Datum: x from the middle plane, y back from the face, z up from the bay floor; mm.

- Carries a power supply above a slide-out cooling tray.
- Supply: 121.6 wide, 260 long, underside z 39.3, slid in from the rear. M3 threads in both sides at y 45 and 215, z 52.3.
- Tray: 119 wide (121 over its front 30), 36.1 high, underside z 2.2. Its rear wall must stop at y 258.5.
- Tray bolts: z 15 to 23, catch face y 4.2, reaching x 63.4; 50 N each.
- Handle pivots: 3 mm tails at y 8.5, z 53.4; 175 N each. Arms occupy x 62.1 to 64.1.
- At full swing, each arm's lower edge runs through (y 2.7, z 44.9) and (y −16.6, z 28.4). It needs a stop for 61 N.
- Bay: 128.6 wide to z 41, 133 above.
- Indoors, 20,000 a year.

Two loads are carried at different widths, so the section is one open channel with a step. It is 128 mm wide below and 124 mm above, where the handle arms need the room. At 20,000 a year it is stamped progressively from 1 mm DC01 and zinc plated.

The upper walls leave 0.2 mm a side around the supply. The rivet holes are countersunk inside, so the tails end flush and the supply slides past.

Below, a pressed rib 3.2 mm deep on each wall guides the tray with 0.3 mm of play. Tabs folded in at the rear stop it.

The front edges are hemmed inward. The hem's inner leaf gives each bolt 1 mm of overlap, against 0.4 mm on the outer wall alone. A window behind it lets the bolt out. The hem's top end, at z 41.3, also stops the handle arm.

Behind y 124 the walls drop to z 60, which still covers the rear screws and saves about 43 g.

CAD program (FreeCAD, mm):

```python
"""Bracket."""

import math
import FreeCAD as App
import Part
from FreeCAD import Vector

T, R = 1, 0.5                                   # thickness, inner bend radius
FIT = 0.2
LENGTH = 260
HEM_LEG = 3.5
CSK_D = 4.8
M3_CLEAR = 3.4
CASE_Z = 39.3
CASE_W = 119.2
LID_W = CASE_W + 2 * (T + FIT)
SIDE_SCREW_YS, SIDE_SCREW_Z = (45, 215), 13
BRACKET_W, STEP_Z, WALL_Z = 128, 42.3, 80.4
UPPER_W = LID_W + 2 * (T + FIT)
LOW_WALL_Y, LOW_WALL_Z = 124, 60                # behind this y the side walls drop to this z
RUNNER_X, TRAY_Z = 59.5, 2.2
RIB_Y, RIB_L, RIB_W, RIB_H = 140, 190, 3, 3.2   # guide ribs
PIVOT_Y, PIVOT_Z = 8.5, 53.4
TAIL_D = 3
TAIL_CSK = 4.2
TRAY_L = LENGTH - 1.5
LATCH_Z = 16.8
BOLT_H = 10


def block(xs, ys, zs):
    """A box between two x, two y and two z."""
    size = [abs(b - a) for a, b in (xs, ys, zs)]
    return Part.makeBox(*size, Vector(min(xs), min(ys), min(zs)))


def span(size, middle=0):
    return middle - size / 2, middle + size / 2


def bent(points, depth, t=T, r=R):
    """A sheet whose middle line runs through points, extruded by the vector depth."""
    normal = Vector(depth).normalize()

    def beside(point, way):
        return point + way.cross(normal) * (t / 2)

    edges = []
    here = beside(points[0], (points[0] - points[1]).normalize())
    # up one face of the sheet, then back down the other
    for run in (points, points[::-1]):
        ways = [(b - a).normalize() for a, b in zip(run, run[1:])]
        start = beside(run[0], ways[0])
        edges.append(Part.LineSegment(here, start).toShape())
        here = start
        for corner, a, b in zip(run[1:], ways, ways[1:]):
            angle = a.getAngle(b)
            reach = (r + t / 2) * math.tan(angle / 2)
            p = beside(corner - a * reach, a)
            q = beside(corner + b * reach, b)
            rise = (q - p).Length / 2 * math.tan(angle / 4)
            middle = (p + q) * 0.5 + (a - b).normalize() * rise
            edges.append(Part.LineSegment(here, p).toShape())
            edges.append(Part.Arc(p, middle, q).toShape())
            here = q
        end = beside(run[-1], ways[-1])
        edges.append(Part.LineSegment(here, end).toShape())
        here = end
    return Part.Face(Part.Wire(edges)).extrude(depth)


def csk_hole(point, way, d, csk_d):
    """A hole through the sheet from point, with a 90 degree countersink."""
    r, csk_r = d / 2, csk_d / 2
    hole = Part.makeCylinder(r, T, point, way)
    return hole.fuse(Part.makeCone(csk_r, r, csk_r - r, point, way))


m, low, high = T / 2, (BRACKET_W - T) / 2, (UPPER_W - T) / 2
hem_zs = (5.3, STEP_Z - 1)

half = [(0, TRAY_Z - m), (RUNNER_X - 2, TRAY_Z - m), (RUNNER_X, m), (low, m),
        (low, STEP_Z), (high, STEP_Z + low - high), (high, WALL_Z)]
bracket = bent([Vector(x, 0, z) for x, z in half], Vector(0, TRAY_L - R, 0))
bracket = bracket.cut(block((0, BRACKET_W), (LOW_WALL_Y, LENGTH), (LOW_WALL_Z, WALL_Z)))

# open hem
fold = low - T
outer = Part.Arc(Vector(T + m, 0, 0), Vector(0, -T - m, 0), Vector(-T - m, 0, 0)).toShape()
leg = Part.makePolygon([
    Vector(-T - m, 0, 0),
    Vector(-T - m, HEM_LEG, 0),
    Vector(-T + m, HEM_LEG, 0),
    Vector(-T + m, 0, 0),
])
inner = Part.Arc(Vector(-T + m, 0, 0), Vector(0, -T + m, 0), Vector(T - m, 0, 0)).toShape()
root = Part.LineSegment(Vector(T - m, 0, 0), Vector(T + m, 0, 0)).toShape()
hem = Part.Face(Part.Wire([outer, *leg.Edges, inner, root]))
hem = hem.extrude(Vector(0, 0, hem_zs[1] - hem_zs[0]))
hem.translate(Vector(fold, 0, hem_zs[0]))
bracket = bracket.fuse(hem).removeSplitter()
bracket = bracket.cut(block((RUNNER_X, BRACKET_W), (0, 2.5), (hem_zs[1], STEP_Z + 4)))  # lets the arm land on the hem

stop = [(low, TRAY_L - 2), (low, TRAY_L + m), (low - 8, TRAY_L + m)]
stop = bent([Vector(x, y, 6) for x, y in stop], Vector(0, 0, 30))
bracket = bracket.fuse(stop).removeSplitter()
bracket = bracket.cut(
    block(span(T, low), (HEM_LEG, HEM_LEG + 6), span(BOLT_H, TRAY_Z + LATCH_Z))         # latch window
)

# the rib's foot reaches halfway into the wall
rib_x = BRACKET_W / 2 - T - RIB_H
rib = block(
    (rib_x, low),
    span(RIB_L + 2 * RIB_H, RIB_Y),
    span(RIB_W + 2 * RIB_H, TRAY_Z + LATCH_Z),
)
rib = rib.makeFillet(RIB_H + 1, [e for e in rib.Edges if e.BoundBox.XLength > 1])
rib = rib.makeChamfer(RIB_H, [e for e in rib.Edges if e.BoundBox.XMax < rib_x + 0.1])
bracket = bracket.fuse(rib).removeSplitter().cut(rib.translated(Vector(T, 0, 0)))

# side screws from outside, rivets from inside
holes = [
    csk_hole(Vector(UPPER_W / 2, y, CASE_Z + SIDE_SCREW_Z), Vector(-1, 0, 0), M3_CLEAR, CSK_D)
    for y in SIDE_SCREW_YS
]
holes.append(
    csk_hole(Vector(UPPER_W / 2 - T, PIVOT_Y, PIVOT_Z), Vector(1, 0, 0), TAIL_D + 0.1, TAIL_CSK)
)
for hole in holes:
    bracket = bracket.cut(hole)

result = bracket.fuse(bracket.mirror(Vector(0, 0, 0), Vector(1, 0, 0))).removeSplitter()
Part.show(result)
```
